This is the equipment deck under the clear dome of a solar buoy. Datum: buoy axis, x and y along the panel's edges.

It rests on six pillars, tapped M4, on radius 164 from 0°. The hull's bore there has radius 180.6. On top go:

- a 220 mm square solar panel on 3 mm pads, centred at (-10, 0), its lead at (-45, -70)
- taped antennas with leads at (2, -143), (135, 33) and (-37, 135)
- a rod antenna on a 6.35 mm threaded jack, radius 165 at 150°
- a 10 mm lamp tube with feet on radius 169 at 135° and -45°

Leads end in plugs up to 9.3 mm across. They run underneath, mostly along y ±70, and must stay up without adhesive. Deck and load weigh about 1.2 kg. It can reach 93 °C and must lift out by hand. We build 600 buoys a year.

At 93 °C ASA is close to softening, while polycarbonate bears 120. The part is flat, so it is routed from 6 mm sheet with through holes only.

As a plate held on radius 164, it sags 0.12 to 0.13 mm under 12 N. A 3 mm sheet would sag between five and six times as much, and creep adds to that in the heat.

A radius of 178.5 leaves 2 mm to the hull. The lead holes are 10 across, so the plugs pass. Twenty 3 mm holes in pairs take cable ties, which hold the leads mechanically, and the panel hides them. The tube's feet get 10.2 holes and the jack 6.5. A 22 mm notch in the rim lets a finger lift the deck.

The part in CadQuery (millimetres):

```python
"""Deck."""

import math
import cadquery as cq

POSTS = 6
POST_R = 164
M4_CLEAR = 4.5
BAND_T = 1
BAND_HOLE = 3
LOOM_D = 6.2
LOOM_Y = 70
LOOM_TIES = {1: (-85, -20, 35, 88), -1: (-20, 35, 88)}  # the ties' places along x, for the looms at y = 70 and y = -70
LEAD_TIE_X = 88
LEAD_TIE_Y = 100
DECK_R, DECK_T = 178.5, 6
LEAD_HOLE = 10  # under the panel and each taped antenna
NOTCH_D, NOTCH_ANGLE = 22, 210  # a finger lifts the deck here, and damp air under the dome reaches a drying bag below the deck through it
PANEL_LEAD = (-45, -LOOM_Y)
PATCH_AT = (2, -143)
GPS_AT = (135, 33)
FLAT_AT = (-37, 135)
ROD_R = 165
ROD_ANGLE = 150
ROD_HOLE = 6.5
ARCH_R = 169
ARCH_TURN = -45
ARCH_HOLE = 10.2


def polar(r, angle):
    return r * math.cos(math.radians(angle)), r * math.sin(math.radians(angle))


POST_SPOTS = [polar(POST_R, k * 360 / POSTS) for k in range(POSTS)]
ROD_AT, NOTCH_AT = polar(ROD_R, ROD_ANGLE), polar(DECK_R - 2, NOTCH_ANGLE)
ARCH_FEET = [polar(side * ARCH_R, ARCH_TURN) for side in (-1, 1)]
LEAD_HOLES = [PANEL_LEAD, PATCH_AT, GPS_AT, FLAT_AT]
DECK_TIES = [*[((x, side * LOOM_Y), 0) for side, xs in LOOM_TIES.items() for x in xs],
             ((LEAD_TIE_X, GPS_AT[1]), 0), ((FLAT_AT[0], LEAD_TIE_Y), 90), ((PATCH_AT[0], -LEAD_TIE_Y), 90)]
BAND_HOLES = [(x + dx, y + dy) for (x, y), turn in DECK_TIES
              for dx, dy in (polar(side * (LOOM_D + BAND_T) / 2, turn + 90) for side in (1, -1))]

deck = cq.Workplane("XY").circle(DECK_R).extrude(DECK_T)
for spots, d in ((POST_SPOTS, M4_CLEAR), (BAND_HOLES, BAND_HOLE), (LEAD_HOLES, LEAD_HOLE), (ARCH_FEET, ARCH_HOLE),
                 ([ROD_AT], ROD_HOLE), ([NOTCH_AT], NOTCH_D)):
    deck = deck.faces(">Z").workplane().pushPoints(spots).hole(d)

result = deck
```
